Each front corner of a driverless truck has a laser scanner close to the floor, and something must hold it from above and shield it from falling goods and from a foot stepping on it, about 1000 N. The datum is the vertical axis of the corner. The truck's steel skirt has an outer radius of 102 mm there and is 5 mm thick; its top edge is 234 mm above the floor, and behind the scanner it has an opening from 72 to 184 mm above the floor, about 91 mm wide along the arc. The scanner is 60 mm square, reaches from 106 to 166 mm out from the axis, and hangs in a bracket 68 mm wide, whose flat top is 200 mm above the floor and takes two M4 screws, 121 and 151 mm out from the axis. A pressure-sensitive bumper must always touch an obstacle first; its face is at least 182 mm out in front of the scanner. Two per truck make 800 a year.

A flat shelf welded to the skirt does both jobs. It is cut by laser from 6 mm S355, with its inner edge on a radius of 102 mm to fit the skirt. Welding along this arc, about 143 mm long, spreads the load into the thin sheet, and reaches some 26 mm past the skirt's opening on each side.

The shelf reaches 166 mm from the axis, which covers the whole scanner and stays some 16 mm behind the bumper's face. It is 68 mm wide at the nose, like the bracket, and widens to about 170 mm near the skirt. A foot with 1000 N at the very edge acts on a lever of 64 mm. At the skirt, where the plate is about 169 mm wide, that gives 63 MPa.

Two 4.5 mm holes on the centre line let the bracket be screwed up from above, so a damaged scanner comes off without touching the weld. The four outer corners are rounded to 10 mm, because they stand at shin height.

The part in CadQuery (millimetres):

```python
"""Scanner roof."""

import cadquery as cq

CORNER_R = 100
SKIRT_T = 5
PANEL_T = 3
SKIRT_OUT = SKIRT_T - PANEL_T
SCANNER_OUT = 136
SCANNER_W = 60
ROOF_Z = 200
ROOF_T = 6
BRACKET_T = 4
ROOF_NOSE = SCANNER_OUT + SCANNER_W / 2  # the safety edge stands 15 proud of it
CLEARANCE = {3: 3.4, 4: 4.5, 6: 6.6, 8: 9, 10: 11, 12: 13.5}


def mirrored(*half):
    """The corners of a symmetric outline, from those of its right half."""
    return [*half, *((-x, y) for x, y in reversed(half) if x)]


def level(z):
    return cq.Workplane("XY", origin=(0, 0, z))


roof = (
    level(ROOF_Z)
    .polyline(mirrored((SCANNER_W / 2 + BRACKET_T, -ROOF_NOSE), (88, -104), (0, 0)))
    .close()
    .extrude(ROOF_T)
    .edges("|Z and (not >Y)")
    .fillet(10)
    .cut(level(ROOF_Z).circle(CORNER_R + SKIRT_OUT).extrude(ROOF_T))
    .faces(">Z")
    .workplane(origin=(0, 0, 0))
    .pushPoints([(0, -SCANNER_OUT - 15), (0, -SCANNER_OUT + 15)])
    .hole(CLEARANCE[4])
)

result = roof
```
